Inside a motor's terminal box, three phase leads meet the customer's cable. Design the insulating piece that carries the three connections; we need 2,000 a year.

It stands on the box's earthed steel floor. Two M4x16 cap screws hold it, 30 mm apart, into threads in the iron that start 1.6 mm below the floor's surface. Measured from midway between them, the flat floor reaches 38.5 mm one way along the screws' line and 45 the other. Across that line there is 18 mm free on either side, and 60 mm upward.

Each connection is an M6x25 hexagon bolt used as a stud, 10 across flats with a 4 mm head. It takes ring lugs 11 wide for 10 mm² wire and must not turn under a spanner. There are 170 V between phases, each lead carries 56 A lasting and 143 A in bursts, and the box may reach 115 °C.

At 115 °C under tight nuts a thermoplastic would slowly yield, so the block is phenolic, pressed in a shut mould with 1° of draft.

It measures 76 x 24 and 14 high. The studs stand 30 apart, which leaves 19 mm between the rings of the lugs. They go in from below, their heads held from turning in hexagon pockets 10 deep under a 4 mm deck. Each head then hangs 6 mm above the earthed floor. One nut fixes the stud to the deck, and the lugs are clamped above it between metal only.

Two barriers, 5 thick, stand 12 above the deck between the studs. The fixing screws go down through them, each in a 12 mm boss, with its head seated 7 above the floor and below the deck. That saves length, but each screw's well opens the middle of its barrier. There the phases rely on 18 mm of air between the washers.

The model, in build123d:

```python
"""Terminal block. Three studs from below, their heads sunk in hexagon pockets; barriers stand between them."""

from math import radians, tan
from build123d import *

FOOT = (Align.CENTER, Align.CENTER, Align.MIN)
CLEARANCE = {2.5: 2.9, 3: 3.4, 4: 4.5, 5: 5.5, 6: 6.6, 8: 9}
BLOCK_L = 76
BLOCK_W = 24
BLOCK_H = 14
BLOCK_DECK = 4
STUD_PITCH = 30
BARRIER_T, BARRIER_H, BLOCK_BOSS_D, BLOCK_BOSS_H, BLOCK_SEAT, BLOCK_SCREW, STUD = 5, 26, 12, 3, 7, (4, 16), (6, 25)
CAP_HEAD = {4: (7, 3), 5: (8.5, 4), 8: (13, 6)}  # head, key
NUT = {3: (5.5, 2.4), 6: (10, 5.2), 8: (13, 6.8)}


def slope(angle):
    return tan(radians(angle))


def section(points):
    """Half section for a revolve: (radius, z), or (radius, z, corner radius)."""
    with BuildSketch() as half:
        Polygon(*[p[:2] for p in points], align=None)
        for r, z, *corner in points:
            if corner:
                fillet(half.vertices().sort_by_distance((r, z, 0))[0], corner[0])
    return Plane.XZ * half.sketch


def cored_seat(hole, seat, height, top, draft):
    """A screw's hole and the pocket for its head, formed by two tapered pins that meet at the seat."""
    with BuildPart() as pins:
        revolve(section([(0, -1), (hole + (height + 1) * slope(draft), -1), (hole, height), (seat, height), (seat + (top + 1 - height) * slope(draft), top + 1), (0, top + 1)]), Axis.Z)
    return pins.part


BLOCK_DRAFT = 1

lean, studs, screws = slope(BLOCK_DRAFT), [(0, i * STUD_PITCH) for i in (-1, 0, 1)], [(0, side * STUD_PITCH / 2) for side in (-1, 1)]
stud, screw, seat = CLEARANCE[STUD[0]] / 2, CLEARANCE[BLOCK_SCREW[0]] / 2, CAP_HEAD[BLOCK_SCREW[0]][0] / 2 + 0.3
with BuildPart() as block:
    with BuildSketch():
        RectangleRounded(BLOCK_W, BLOCK_L, 3)
    extrude(amount=BLOCK_H, taper=BLOCK_DRAFT)
    with BuildSketch(Plane.XY.offset(BLOCK_H)):
        with Locations(*screws):
            SlotOverall(BLOCK_W - 2, BARRIER_T)
    extrude(amount=BARRIER_H - BLOCK_H, taper=BLOCK_DRAFT)
    with Locations(*[(x, y, BLOCK_H) for x, y in screws]):
        Cone(BLOCK_BOSS_D / 2, BLOCK_BOSS_D / 2 - BLOCK_BOSS_H * lean, BLOCK_BOSS_H, align=FOOT)
    with BuildSketch():
        with Locations(*studs):
            RegularPolygon(NUT[STUD[0]][0] / 2 + 0.1 + (BLOCK_H - BLOCK_DECK) * lean, 6, major_radius=False)
    extrude(amount=BLOCK_H - BLOCK_DECK, taper=BLOCK_DRAFT, mode=Mode.SUBTRACT)
    with Locations(*studs):
        Cone(stud + BLOCK_H * lean, stud, BLOCK_H, align=FOOT, mode=Mode.SUBTRACT)
    with Locations(*screws):
        add(cored_seat(screw, seat, BLOCK_SEAT, BARRIER_H, BLOCK_DRAFT), mode=Mode.SUBTRACT)

result = block.part
```
